The control head of a glass lifter tilts ±30° on the end of its guide arm, and this part joins the head to the hinge. The hinge is an 8 mm clamping bolt through two lugs 38 mm apart, with a 1.5 mm friction washer inside each, and a 30 mm steel spacer on the bolt within this part takes the clamping force. A cross tube's flat face lies 26 mm behind the hinge axis and should stop the tilt both ways. The head begins 63 mm in front of the axis and is fastened from below by two M5 screws at 85 and 119 mm, into a loose nut plate within this part. A switch inside it leaves no room beyond 143 mm. A 9 mm cable must enter from above, between hinge and head. Hands push with 200 N about 240 mm from the hinge. 20 a year.

Lugs and washers leave 35 mm, which is a standard square tube. I saw it from 35 × 35 × 2.5 in S355, drill it and zinc plate it. It needs no welding.

The tail is the tilt stop. With the cross tube 26 mm behind the axis it would have to be 20 mm long, so that at 30° a corner of the tube reaches 20 cos 30° + 17.5 sin 30° = 26 mm. But that doesn't hold: the corner's farthest reach, at 41°, is √(20² + 17.5²) = 26.6 mm, so it slips past once the bolt's play and a dent in the face add up to 0.5 mm, and the hands' 48 N·m press it there with 9 kN, on a lever of only 5 mm.

So the tail is 10 mm long, and I ask the lugs' designer to shorten them until the axis lies 17.4 mm from the cross tube's face. At 30° the corner reaches 10 cos 30° + 17.5 sin 30° = 17.4 mm and meets the face just there, up or down. Its farthest reach, √(10² + 17.5²), is 2.7 mm more, and on a lever of 10 mm the hands press it with 4.7 kN. The two go together: with the face at 26 mm this tail wouldn't touch it at all. The friction washers, 30 mm across, then clear the face by 2.4 mm, so the lugs must have no weld bead on their inner sides.

In front the tube runs to 138 mm, which puts 75 mm of it inside the head and stays 5 mm short of the switch's room. The two 5.5 mm screw holes are in the lower wall only.

The cable enters through a 22 mm hole in the top wall, 40 mm from the hinge, large enough for a grommet. The hands' 200 N give about 40 N·m there, roughly 20 MPa in what is left of the section.

The model, in build123d:

```python
"""Neck."""

from functools import cache
from build123d import *

CORNER = 1.5  # outer corner radius of a hollow section, in walls
CLEAR = {3: 3.4, 4: 4.5, 5: 5.5, 6: 6.6, 8: 9, 10: 11, 12: 13.5}
GROMMET_HOLE = 22
UPPER = 35
UPPER_WALL = 2.5
NECK_TAIL = 10  # its corner meets the cross tube at 30 degrees, with the hinge axis 17.4 from the tube's face
NECK_L = 148
HEAD_AT = 63
NECK_SCREWS = (22, 56)
UP = (0, 0, 1)
RIGHT = (1, 0, 0)
BACK = (0, 1, 0)
FRONT = (0, -1, 0)
CUT = Mode.SUBTRACT


def at(x=0, y=0, z=0, up=UP, along=None):
    """A place whose own z points along `up`, and its own x along `along`."""
    return Location(Plane((x, y, z), x_dir=along or (BACK if abs(up[0]) == 1 else RIGHT), z_dir=up))


def rectangle(x0, x1, y0, y1, r=0):
    with BuildSketch() as sketch, Locations(((x0 + x1) / 2, (y0 + y1) / 2)):
        RectangleRounded(x1 - x0, y1 - y0, r) if r else Rectangle(x1 - x0, y1 - y0)
    return sketch.sketch


def centred(w, h, r=0):
    return rectangle(-w / 2, w / 2, -h / 2, h / 2, r)


def hollow_section(w, h, wall):
    return centred(w, h, CORNER * wall) - centred(w - 2 * wall, h - 2 * wall, (CORNER - 1) * wall)


def raise_up(sketch, z0, z1, mode=Mode.ADD, plane=Plane.XY):
    extrude(plane.offset(z0) * sketch, amount=z1 - z0, dir=plane.z_dir, mode=mode)


def rod(way, d, length, *starts, mode=Mode.ADD):
    with Locations(*[at(*start, up=way) for start in starts]):
        Cylinder(d / 2, length, align=(Align.CENTER, Align.CENTER, Align.MIN), mode=mode)


def drill(way, d, depth, *mouths):
    rod(way, d, depth, *mouths, mode=CUT)


NECK_HOLE_AT = 40


@cache
def make_neck():
    """About the head's hinge: z points forwards along the tube and y up, so FRONT drills down and BACK drills up."""
    with BuildPart() as neck:
        raise_up(hollow_section(UPPER, UPPER, UPPER_WALL), -NECK_TAIL, NECK_L - NECK_TAIL)
        drill(RIGHT, 8.4, UPPER, (-UPPER / 2, 0, 0))
        drill(FRONT, GROMMET_HOLE, UPPER_WALL, (0, UPPER / 2, NECK_HOLE_AT))
        drill(BACK, CLEAR[5], UPPER_WALL, *[(0, -UPPER / 2, HEAD_AT + y) for y in NECK_SCREWS])
    return neck.part


result = make_neck()
```
